- Holds the push-push latch that keeps an instrument's drawer shut. It hangs from the deck above, behind the drawer.
- Datum: the deck's underside, on the latch's centre line, at the latch's mounting face; y to the rear, mm.
- Latch: snaps from the front into a 16 × 10 cut-out in a 3 mm panel, centred at z −46.5. Its flange is 20 × 14, and its body reaches 22 back.
- Deck: M3 threads at x ±9, y 15, open from below.
- An air duct's top lies at z −59.5.
- Loads: a spring pushes the shut drawer forward with 8.3 N. A hand pushes it back with up to 15 N, and the drawer then ends against the latch's flange. It may also be slammed.
- Dry, indoors, out of the user's sight.
- 1,500 pieces a year.

The latch sits 46.5 mm below the deck that carries it, so the bracket is a simple angle: an upright panel and a foot under the deck. It is lasered and bent from galvanised steel, which needs no paint here.

**Sheet of 3 mm.** The latch's clips are made for that panel thickness. The window is 16.2 x 10.2 mm, 0.1 mm free all round.

**Width of 40 mm.** This leaves almost 12 mm of steel on each side of the window. A 15 N push acts about 45 mm below the foot. Across the two screw holes 33.2 mm of width remains, so the stress is 15 × 45 / (33.2 × 3² / 6) = 14 MPa. The rest is reserve for a slammed drawer.

**The foot points to the rear.** A push on the latch presses the foot's rear edge up against the deck, 14.5 mm behind the screws, so the deck helps to hold the angle.

**Lower end.** The panel ends 10 mm below the latch's centre, 3 mm above the duct.

The model, in build123d:

```python
"""Latch bracket. It also takes the push of a slammed drawer.

Drawn in the instrument's coordinates: the brief's datum lies at x 45, y 270.5, z 197.
"""

import math
from build123d import *

def grid(xs, ys):
    return [(x, y) for x in xs for y in ys]


def pm(half, middle=0):
    return middle - half, middle + half


BRACKET_T = 3
PUSH_IN = 3
TRAY_Y = (-44, 266)
TONGUE_Z = (149, 152)
LATCH_X, LATCH_Y, LATCH_Z, LATCH_CUT = 45, TRAY_Y[1] + PUSH_IN + 1.5, sum(TONGUE_Z) / 2, (16, 10)
LATCH_SCREWS = grid(pm(9, LATCH_X), (LATCH_Y + 15,))
DECK_Z = 197
CLEAR = {2.5: 2.9, 3: 3.4, 4: 4.5, 5: 5.5, 6: 6.6}
CUT = Mode.SUBTRACT
BOTTOM = (Align.CENTER, Align.CENTER, Align.MIN)
UP = Rot()


def slab(x, y, z, mode=Mode.ADD):
    with Locations((x[0], y[0], z[0])):
        Box(x[1] - x[0], y[1] - y[0], z[1] - z[0], align=Align.MIN, mode=mode)


def rods(d, length, places, mode=Mode.ADD):
    with Locations(*places):
        Cylinder(d / 2, length, align=BOTTOM, mode=mode)


def level(z, points, way=UP, y=0):
    return [Pos(p[0], p[1] + y, z) * way for p in points]


def bent(plane, span, t, path, r=None):
    """Sheet that follows the square corners of its middle line, and spans a range along the plane's normal."""
    points = [Vector(p) for p in path]
    normals = [Vector(0, 0, 1).cross(b - a).normalized() * t / 2 for a, b in zip(points, points[1:])]
    outs = [normals[0], *(a + b for a, b in zip(normals, normals[1:])), normals[-1]]
    with BuildSketch() as section:
        Polygon(*[p - o for p, o in zip(points, outs)], *[p + o for p, o in zip(points, outs)][::-1], align=None)
        for p, o, a, b in zip(points[1:], outs[1:], normals, normals[1:]):
            inward = math.copysign(1, a.cross(b).Z)
            fillet(section.vertices().sort_by_distance(p - o * inward)[0], (r or t) + t)
            fillet(section.vertices().sort_by_distance(p + o * inward)[0], r or t)
    extrude(plane.offset(span[0]) * section.sketch, span[1] - span[0], dir=plane.z_dir)


y, z = LATCH_Y + BRACKET_T / 2, DECK_Z - BRACKET_T / 2
with BuildPart() as bracket:
    bent(Plane.YZ, pm(20, LATCH_X), BRACKET_T, [(y, LATCH_Z - 10), (y, z), (y + 28, z)])
    slab(pm(LATCH_CUT[0] / 2 + 0.1, LATCH_X), pm(BRACKET_T, y), pm(LATCH_CUT[1] / 2 + 0.1, LATCH_Z), CUT)
    rods(CLEAR[3], BRACKET_T, level(DECK_Z - BRACKET_T, LATCH_SCREWS), CUT)

result = bracket.part
```
